Between the slewing reducer of a welding robot and the turret above it there is a gap to fill. This piece fills it, turns with both, and shows the axis's zero position. Heights are from the floor.

- Reducer flange: 208 mm across, from z = 140 to 160, with twelve 9 mm holes on a 190 mm circle, the first 15° from the front.
- Reducer body above the flange: 172 mm across, up to z = 200. It centres the piece.
- Turret underside: z = 192. M8 screws of class 12.9 pass from under the flange into it.
- The piece also covers the flange's rim, down to z = 140.
- At the front, at z = 150, a gauge pin of 3 mm enters radially.
- A stop on the base stands 127 mm from the axis; everything must pass inside it.
- Tilting moment up to 1,760 N m, torque 1,100 N m.
- Make 600 a year. It is hosed down.

The joint runs through this ring, so it must be solid under the screws and flat on both sides. I cast it in A356 in sand, mill both faces and the bores, and paint it. Sand suits the volume, and aluminium keeps it near 1.6 kg.

The web between flange and turret is 32 mm thick. Twelve M8 screws at about 29 kN press 350 kN onto some 10,000 mm² of flange: 35 MPa, which the casting bears. Tilting adds only 4 × 1,760 / (12 × 0.19) = 3.1 kN at the worst screw, so the joint stays closed.

A bore of 172 mm centres the ring on the reducer's body. Below it, a recess of 209 mm clears the flange, and the skirt left round it is about 7 mm thick. The outside is about 224 mm across, with draft.

The front lug marks zero and holds the 3 mm gauge hole. It reaches 125 mm from the axis, 2 mm inside the stop.

The part in CadQuery (millimetres):

```python
"""J1 ring."""

import math
import cadquery as cq

STOCK = 3  # machining allowance on castings
DRAFT = 1.5  # degrees
BLEND = 4
SLOPE = math.tan(math.radians(DRAFT))
LEAD_IN = 0.6  # chamfer at the mouth of each seat
CLEAR = {3: 3.4, 4: 4.5, 5: 5.5, 6: 6.6, 8: 9, 10: 11, 12: 13.5, 16: 18}  # ISO 273


def point_of(d, angle):
    return d / 2 / math.tan(math.radians(angle / 2))


J1_FLANGE_Z = (140, 160)
J1_BODY = 172
J1_FLANGE = 208
GAUGE_PIN, GAUGE_DEPTH = 3, 6


def mark(at):
    """Each axis has a hole in both of its links; a gauge with two pins enters them at the mastering pose only"""
    r = GAUGE_PIN / 2
    tip = -GAUGE_DEPTH - point_of(GAUGE_PIN, 118)
    return (
        cq.Workplane("XY", origin=at)
        .polyline([(0, 0), (0, r), (-GAUGE_DEPTH, r), (tip, 0)])
        .close()
        .revolve(360, (0, 0, 0), (1, 0, 0))
    )


RING_D, RING_Z, MARK_LUG, MARK_HALF = 224, (140, 192), 124, 9


def ring_casting():
    low, high, r = RING_Z[0] - STOCK, RING_Z[1] + STOCK, RING_D / 2
    step, skirt, bore = J1_FLANGE_Z[1] - STOCK, J1_FLANGE / 2 - STOCK, J1_BODY / 2 - STOCK
    ring = (
        cq.Workplane("XZ")
        .polyline([(skirt + 0.6, low), (r - 0.7, low), (r + 0.7, high), (bore - 1, high), (bore, step), (skirt, step)])
        .close()
        .revolve(360, (0, 0, 0), (0, 1, 0))
    )

    # zero mark of J1
    u0, u1 = r - 6, MARK_LUG + 1
    length, width = u1 - u0, 2 * (MARK_HALF + 1)
    draw = (high - low) * SLOPE
    foot = cq.Sketch().rect(length - 2 * draw, width - 2 * draw).vertices().fillet(3 - draw).reset()
    head = cq.Sketch().rect(length, width).vertices().fillet(3).reset()
    lug = (
        cq.Workplane("XY", origin=((u0 + u1) / 2, 0, low))
        .placeSketch(foot, head.moved(cq.Location(cq.Vector(0, 0, high - low))))
        .loft(ruled=True)
    )

    middle = (low + high) / 2
    corners = cq.selectors.BoxSelector(
        (r - 2, -MARK_HALF - 2, middle - 6), (r + 1, MARK_HALF + 2, middle + 6)
    )
    return ring.union(lug).edges(corners).fillet(BLEND)


underside = cq.Workplane("XY", origin=(0, 0, RING_Z[0])).circle(256 / 2).extrude(-STOCK - 1)
top_face = cq.Workplane("XY", origin=(0, 0, RING_Z[1])).circle(256 / 2).extrude(STOCK + 1)

# seat on the reducer's flange
flange_seat = (
    cq.Workplane("XY", origin=(0, 0, J1_FLANGE_Z[1]))
    .circle((J1_FLANGE + 1) / 2)
    .extrude(RING_Z[0] - J1_FLANGE_Z[1])
)

pilot = (
    cq.Workplane("XZ")
    .polyline([
        (0, J1_FLANGE_Z[1] - 1),
        (J1_BODY / 2, J1_FLANGE_Z[1] - 1),
        (J1_BODY / 2, RING_Z[1] - LEAD_IN),
        (J1_BODY / 2 + LEAD_IN, RING_Z[1]),
        (0, RING_Z[1]),
    ])
    .close()
    .revolve(360, (0, 0, 0), (0, 1, 0))
)

# J1 case screws
case_screws = (
    cq.Workplane("XY", origin=(0, 0, RING_Z[1]))
    .polarArray(190 / 2, 15, 360, 12)
    .circle(CLEAR[8] / 2)
    .extrude(-34)
)

result = (
    ring_casting()
    .cut(underside)
    .cut(flange_seat)
    .cut(top_face)
    .cut(pilot)
    .cut(case_screws)
    .cut(mark((MARK_LUG + 0.5, 0, 150)))
)
```
